A top lid gives the owner of a pool robot access to the filter, and lets the pump's main jet, 13 m³/h, out to the rear past a 12 mm test finger. Measured across from the middle, rearward from the front axle and up from the floor, it fills an opening in the domed body from 80 in front to 303 behind, plus a tongue 141 wide that runs down the rear slope to 335. It swings on two 4 mm pins at 322.5 back and 236 up, which reach inward from 80 to 66 at each side, and has to stop at 100°. An inner liner, which carries the latch and the outlet duct, is screwed up into it at (±84, 168) and (±84, 258); closed, the latch pulls on the liner with about 46 N. The latch's neck, whose top lies 272.6 up, fills a finger pocket 101 wide that ends at 94 back; the lid has to shut the pocket above the neck, and to give the closed latch a stop at 107 back. The lid lies in full sun, and 60,000 are needed a year.

Being the face that sees most sun, the lid is ASA, with a wall of 2.5 that follows the body's dome.

Twenty-four slots of 8.3 by 15 in the rear slope let the jet out. They stop the test finger, and with some 27 cm² in all the water leaves at about 1.3 m/s.

The pins lie low under the tongue, so two blades hang down from the lid to reach them. Their eyes are 4.3, free on the pins. The blades run forward as ribs and so spread the hinge's load. Below the pins they end in heels, which meet the body at 100°. This doesn't spare the pins a prying load: the heels bear only some 28 from them, so a push of 50 N on the open lid's front edge, 240 away, puts about 430 N on the heels and 215 N on each pin. Its eye, 3 thick, then bears about 18 MPa, which ASA stands.

Four bosses take the liner's screws, so none shows from outside. A baffle behind the front edge closes the gap over the latch. The core forms nearly everything below, and two slides carry the pins for the eyes.

The model, in FreeCAD:

```python
"""Lid."""

import math
import FreeCAD as App
import Part
from FreeCAD import Vector

WALL = 2.5
FINE = 0.6  # least draft, on deep walls
LEAN = math.tan(math.radians(FINE))
PILOT = 3.3
BOSS = 9
PIN_FREE = 4.3
SKIN = [(80, 169, -43, 361, 3.8, 5.8), (150, 166, -35, 357, 3.2, 5.5), (220, 154, -29, 340, 2.7, 5), (290, 128, -26, 282, 2.1, 4.4)]
WIDEST = 75
CROWN = [(-60, 280, 312, 0), (25, 283, 248, 0), (110, 286, 228, 0), (195, 295, 335, 0), (280, 283, 560, 12), (365, 226, 400, 50)]
SHOULDER = 130
LID_EDGE = 80
LID_BOW = 27
LID_REAR, LID_CORNER = (115, 303), 24
POCKET_W = 101
POCKET_REAR = 94
BEAD = [(53, 2.4), (75, 2.2), (97, 1.5), (116, 0.5)]  # along the lid's front edge: x, height
HINGE = (322.5, 236)
HEEL_FACE = -2
HEEL_R = 33
TONGUE_HALF = 70.5
TONGUE_END = 335
BLADE_T = 4.2
OUTLET_X, OUTLET_L, OUTLET_Y = [10.6 * (k - 3.5) for k in range(8)], 15, (273.5, 291, 313.5)  # the grille's slots
LATCH_PIVOT = (90, 264)
LATCH_SPRING_Y = 107
NECK_TOP = 8.6
LINER_SCREWS = [(x, y) for x in (-84, 84) for y in (168, 258)]
SIDES = (-1, 1)
LOFT_DEGREE = 8


def peg(place, d, root, tip):
    """A round post or core pin, d across at the tip and drafted toward the root."""
    wide = d + 2 * abs(tip - root) * LEAN
    ends = (wide, d) if tip > root else (d, wide)
    return Part.makeCone(ends[0] / 2, ends[1] / 2, abs(tip - root), Vector(place[0], place[1], min(root, tip)))


def rectangle(place, width, length, z, radius=0):
    """A level rectangle's wire, with round corners if a radius is given."""
    x, y = place
    a, b = width / 2 - radius, length / 2 - radius
    corners = [Vector(x + a, y + b, z), Vector(x - a, y + b, z), Vector(x - a, y - b, z), Vector(x + a, y - b, z)]
    if not radius:
        return Part.makePolygon([*corners, corners[0]])
    arcs = [
        Part.ArcOfCircle(Part.Circle(corner, Vector(0, 0, 1), radius), k * math.pi / 2, (k + 1) * math.pi / 2)
        for k, corner in enumerate(corners)
    ]
    edges = []
    for arc, following in zip(arcs, arcs[1:] + arcs[:1]):
        edges += [arc.toShape(), Part.LineSegment(arc.EndPoint, following.StartPoint).toShape()]
    return Part.Wire(edges)


def drawn(place, width, length, root, tip, radius=0):
    """A rectangle extruded from root to tip, narrowing by the draft."""
    inset = abs(tip - root) * LEAN
    ends = [
        rectangle(place, width, length, root, radius),
        rectangle(place, width - 2 * inset, length - 2 * inset, tip, radius - inset if radius else 0),
    ]
    return Part.makeLoft(ends, True, True)


def prism(points, way):
    """A polygon extruded along way."""
    return Part.Face(Part.makePolygon([*points, points[0]])).extrude(way)


def both_sides(half):
    """A right half's points and their mirror images, in order."""
    return [*half, *((-x, y) for x, y in reversed(half) if x)]


def through(rows, at):
    """The rows' other columns on the smooth curve through them, where the first column is at."""
    weights = [math.prod((at - b[0]) / (a[0] - b[0]) for b in rows if b is not a) for a in rows]
    return [sum(w * row[k] for w, row in zip(weights, rows)) for k in range(1, len(rows[0]))]


def skin_point(z, degrees):
    half, front, rear, full_front, full_rear = through(SKIN, z)
    c, s = math.cos(math.radians(degrees)), math.sin(math.radians(degrees))
    full, reach = (full_front, WIDEST - front) if s < 0 else (full_rear, rear - WIDEST)
    r = (abs(c) ** full + abs(s) ** full) ** (-1 / full)
    return Vector(half * r * c, WIDEST + reach * r * s, z)


def skin_normal(z, degrees):
    along = skin_point(z, degrees + 0.1) - skin_point(z, degrees - 0.1)
    return along.cross(skin_point(z + 1, degrees) - skin_point(z, degrees)).normalize()


def spline(points, start, end):
    """A cubic spline through points at parameters 0, 1, 2..., with the given end derivatives."""
    last = len(points) - 1
    poles = [points[0], points[0] + start * (1 / 3), *points[1:-1], points[-1] - end * (1 / 3), points[-1]]
    for _ in range(40):  # each sweep brings the inner poles closer to the curve through the points
        for k in range(1, last):
            before = 1 / 4 if k == 1 else 1 / 6
            after = 1 / 4 if k == last - 1 else 1 / 6
            poles[k + 1] = (points[k] - poles[k] * before - poles[k + 2] * after) * (1 / (1 - before - after))
    curve = Part.BSplineCurve()
    curve.buildFromPolesMultsKnots(poles, [4] + [1] * (last - 1) + [4], [float(k) for k in range(last + 1)], False, 3)
    return curve.toShape()


def skin_outline(z, inset):
    """The skin's level section, inset square to the surface."""
    def point(degrees):
        normal = skin_normal(z, degrees)
        return skin_point(z, degrees) - Vector(normal.x, normal.y, 0) * (inset / (1 - normal.z**2))

    halves, steps = [], 16
    for start in (0, 180):
        points = [point(start + 180 * k / steps) for k in range(steps + 1)]
        ways = [Vector(0, points[1].y - points[0].y, 0), Vector(0, points[-1].y - points[-2].y, 0)]
        halves.append(spline(points, *ways))
    return Part.Wire(halves)


def barrel(inset=0.0):
    """All that lies within the body's walls, less an inset."""
    return Part.makeLoft([skin_outline(z, inset) for z in range(70, 296, 75)], True, False, False, LOFT_DEGREE)


def top(x, y):
    crown, radius, fall = through(CROWN, y)
    return crown - x * x / (2 * radius) - fall * (x / SHOULDER) ** 4


def beneath(height, depth, half, stations):
    """All that lies deeper than depth under the surface z = height(x, y)."""
    def point(x, y):
        slopes = height(x + 0.5, y) - height(x - 0.5, y), height(x, y + 0.5) - height(x, y - 0.5)
        return Vector(x, y, height(x, y) - depth * math.hypot(1, *slopes))

    sections = []
    for y in stations:
        arch = [point(half * k / 4, y) for k in range(-4, 5)]
        corners = [arch[-1], Vector(half, y, -200), Vector(-half, y, -200), arch[0]]
        curve = Part.BSplineCurve()
        curve.interpolate(Points=arch, Parameters=[float(k) for k in range(9)])
        sections.append(Part.Wire([curve.toShape(), *(Part.LineSegment(a, b).toShape() for a, b in zip(corners, corners[1:]))]))
    return Part.makeLoft(sections, True, False, False, LOFT_DEGREE)


def dome(depth=0.0):
    """All that lies under the top, less a depth."""
    return beneath(top, depth, 176, range(-70, 381, 45))


def bead(stations):
    """A low ridge on the top, through (x, y, height), 4 wide along y."""
    sections = []
    for x, y, height in stations:
        corners = [
            Vector(x, y + u, top(x, y + u) + v)
            for u, v in ((-2.1, -0.5), (2.1, -0.5), (0.7, height), (-0.7, height))
        ]
        sections.append(Part.makePolygon([*corners, corners[0]]))
    return Part.makeLoft(sections, True, False, False, LOFT_DEGREE)


def lid_field():
    """The lid's bounds, in plan, from z = 200 to 310."""
    side_y = LID_EDGE + 1.5 * LID_BOW
    left, right = Vector(-180, side_y, 200), Vector(180, side_y, 200)
    edge = Part.Arc(left, Vector(0, LID_EDGE, 200), right).toShape()
    rest = Part.makePolygon([right, *(Vector(x, y, 200) for x, y in both_sides([(165, 160), LID_REAR])), left])
    field = Part.Face(Part.Wire([edge, *rest.Edges])).extrude(Vector(0, 0, 110))
    corners = [e for e in field.Edges if e.BoundBox.YMin > LID_REAR[1] - 1 and e.BoundBox.ZLength > 1]
    return field.makeFillet(LID_CORNER, corners)


def tongue():
    """The lid's tongue."""
    return drawn((0, LID_REAR[1]), 2 * TONGUE_HALF, 2 * (TONGUE_END - LID_REAR[1]), 290, 200)


def liner_seat(place):
    """Where the lid's boss stands on the liner's tower."""
    return round(top(*place) - 14, 1)


def lid_room():
    blade_x, heel = TONGUE_HALF - BLADE_T / 2, [(HEEL_FACE, 10 - HEEL_R), (HEEL_FACE, -HEEL_R), (HEEL_FACE + 10, -HEEL_R)]
    # the blades carry the hinge's eyes, and end in heels that stop the open lid
    wide = [drawn((side * (blade_x + 2), HINGE[0]), BLADE_T + 4, 76, 290, 200) for side in SIDES]
    thin = [drawn((side * blade_x, 230), 2.8, 140, 295, 245) for side in SIDES]
    profile = [(-160, 58), (-55, 15), (-32, 13.5), (-21, 11.5), *heel, (11, -20), (20, -20), (20, 58)]
    blades = wide[0].multiFuse([wide[1], *thin]).common(
        prism([Vector(-90, HINGE[0] + y, HINGE[1] + z) for y, z in profile], Vector(180, 0, 0))
    )

    flap = tongue().cut(barrel(WALL)).fuse(blades).removeSplitter()
    flap = flap.common(drawn((0, TONGUE_END - 90), 2 * TONGUE_HALF, 180, 290, 200))

    # the baffle shuts the pocket over the latch's neck
    neck = LATCH_PIVOT[1] + NECK_TOP + 0.2
    profile = both_sides([(0, 295), (60, 295), (60, neck - 60 * LEAN), (0, neck)])
    baffle = drawn((0, POCKET_REAR - 1.5), POCKET_W, 2.1, 290, neck - 2).common(
        prism([Vector(x, -120, z) for x, z in profile], Vector(0, 240, 0))
    )

    room = dome(WALL).cut(flap)
    for place in LINER_SCREWS:
        room = room.cut(peg(place, BOSS, 300, liner_seat(place)))
        room = room.fuse(peg(place, PILOT - 0.1, liner_seat(place) - 1, liner_seat(place) + 11.2))
    room = room.cut(peg((0, LATCH_SPRING_Y), 4, 295, LATCH_PIVOT[1] + NECK_TOP + 0.1))  # the latch rests against this
    return room.cut(baffle)


def lid_outside():
    bounds = lid_field().fuse(tongue()).removeSplitter()
    outlet = [drawn((x, y), 8.3, OUTLET_L, 292, 240, 2) for x in OUTLET_X for y in OUTLET_Y]  # the pump's outlet
    pin = Part.makeCylinder(PIN_FREE / 2, 180, Vector(-90, *HINGE), Vector(1, 0, 0))
    bounds = bounds.cut([*outlet, pin])

    lid = barrel().common(dome()).common(bounds)
    for side in SIDES:
        lid = lid.fuse(bead([(side * x, LID_EDGE + 2.5 + 1.5 * LID_BOW * (x / 180) ** 2, height) for x, height in BEAD]))
    return lid


result = lid_outside().cut(lid_room()).removeSplitter()
Part.show(result)
```
